In a lithium-ion pack, current runs forward through the port half and back through the starboard half. This conductor joins the halves at the fore end.
- It connects 15 plus ends on one side to 15 minus ends on the other.
- Cell centres: columns at 10.5, 28.4 and 46.3 mm to each side of the middle, with six, five and four cells at 20.6 mm pitch, centred in height.
- The cell cans are nickel-plated steel.
- A plus end is a flat cap, 8 mm across. It stands only 0.25 mm over the can's rim, which is minus, so fish paper 0.25 mm thick, with 10 mm windows, covers the rims there. The minus ends are bare.
- A cell can sit 0.15 mm off its centre.
- Normal current is 7 A in all. A cell that shorts must be cut off from its neighbours at around 18 A.
- Four posts, 11 mm across, stand at ±43.5 and ±46.5 mm and must stay clear.
- A sense wire's fuse is soldered on 67 mm above the middle and 19 mm to port.
- Thickness available: 0.3 mm. 80 a year.

Each cell carries only 7 / 15 = 0.47 A, so the conductor need not be copper. Steel DC01 of 0.25 mm, nickel-plated, welds like to like on the cans, and its resistance helps the fuses.

Those fuses are part of the plate. A laser cuts a slot round a 6 mm pad over each of the 30 cells and leaves one neck, 0.8 mm wide and 7 mm long. With a section of 0.2 mm² it has about 5 milliohms, which is nothing at half an ampere. It should melt near 18 A; that has to be tested. The necks point to the middle of their own group of 15.

The slot is 1.6 mm wide, because a field that touches a plus cap leads the current past the neck. At the plus ends the slot is 9.2 mm across outside, 0.6 mm clear of the cap all round. A cell 0.15 mm off its centre leaves 0.45 mm for placing the plate; with a slot of 1.2 mm it would leave 0.05 mm. Between the slots and the plate's edge the field is still 0.9 mm wide or more. A jig must place the plate for welding, since between the posts it can stray 1.2 mm up or down and 2.1 mm to either side.

At the minus ends the field lies on the bare cans, so those 15 necks can't be counted on. These cells are cut off by the necks at their plus ends, on another plate, whose designer is asked for the same 1.6 mm slot.

The field is 104 mm wide and 116 mm high, with slanted corners that pass the posts about 1 mm clear. One tab, 10 mm wide, reaches 74 mm above the middle, so the sense fuse is soldered well away from the cells.

The part in build123d (millimetres):

```python
"""Bridge plate, drawn flat about the middle of the cells: X to port, Y up."""

import math
from build123d import *

CELL_PITCH = 20.6
CELL_COLUMN = 17.9
CELL_FIRST_Y = 10.5
GROUP_CELLS = [(CELL_FIRST_Y + column * CELL_COLUMN, (k - (count - 1) / 2) * CELL_PITCH)
               for column, count in enumerate((6, 5, 4)) for k in range(count)]  # 15 in parallel; a brick has two such groups
BRICK_CELLS = [(side * y, z) for side in (1, -1) for y, z in GROUP_CELLS]
BUS_T = 0.25
TAB_Y = 19
TAB_W = 10
TAB_Z = 74
BUS_TOP = (CELL_FIRST_Y, 58)
BUS_SHOULDER = (52, 34)
BUS_EDGE = [(BUS_TOP[0], -BUS_TOP[1]), (BUS_SHOULDER[0], -BUS_SHOULDER[1]), BUS_SHOULDER, BUS_TOP]
WELD_PAD_R, NECK_W, NECK_L, NECK_SLOT = 3, 0.8, 7, 1.6  # each cell is welded to a pad whose neck melts at about 18 A; the slot keeps the field 0.6 off a plus cap
BASED = (Align.CENTER, Align.CENTER, Align.MIN)


def outline(points, plane=Plane.XY):
    """A closed sketch through corners and arcs."""
    with BuildSketch(plane) as sketch:
        with BuildLine():
            for a, b in zip(points, [*points[1:], points[0]]):
                if len(b) > 2:
                    RadiusArc(a[:2], b[:2], b[2])
                else:
                    Line(a[:2], b)
        make_face()
    return sketch.sketch


def brick_face():
    return outline([*BUS_EDGE, *[(-y, z) for y, z in BUS_EDGE[::-1]]])


def fused_blank(field, cells):
    """A plate with its tab, slotted round a pad over each cell; the necks point to the middle of their group."""
    with BuildSketch() as slot:
        for grown, mode in ((NECK_SLOT, Mode.ADD), (0, Mode.SUBTRACT)):
            Circle(WELD_PAD_R + grown, mode=mode)
            Rectangle(WELD_PAD_R + NECK_L, NECK_W + 2 * grown, align=(Align.MIN, Align.CENTER), mode=mode)
    with BuildSketch() as sketch:
        add(field)
        with Locations((TAB_Y, 0)):
            Rectangle(TAB_W, TAB_Z, align=BASED[1:])
        with Locations(*[Pos(y, z) * Rot(0, 0, math.degrees(math.atan2(-z, math.copysign(CELL_FIRST_Y + CELL_COLUMN, y) - y))) for y, z in cells]):
            add(slot.sketch, mode=Mode.SUBTRACT)
    return sketch.sketch


def bridge_blank():
    return fused_blank(brick_face(), BRICK_CELLS)


with BuildPart() as plate:
    extrude(bridge_blank(), amount=BUS_T / 2, both=True)

result = plate.part
```
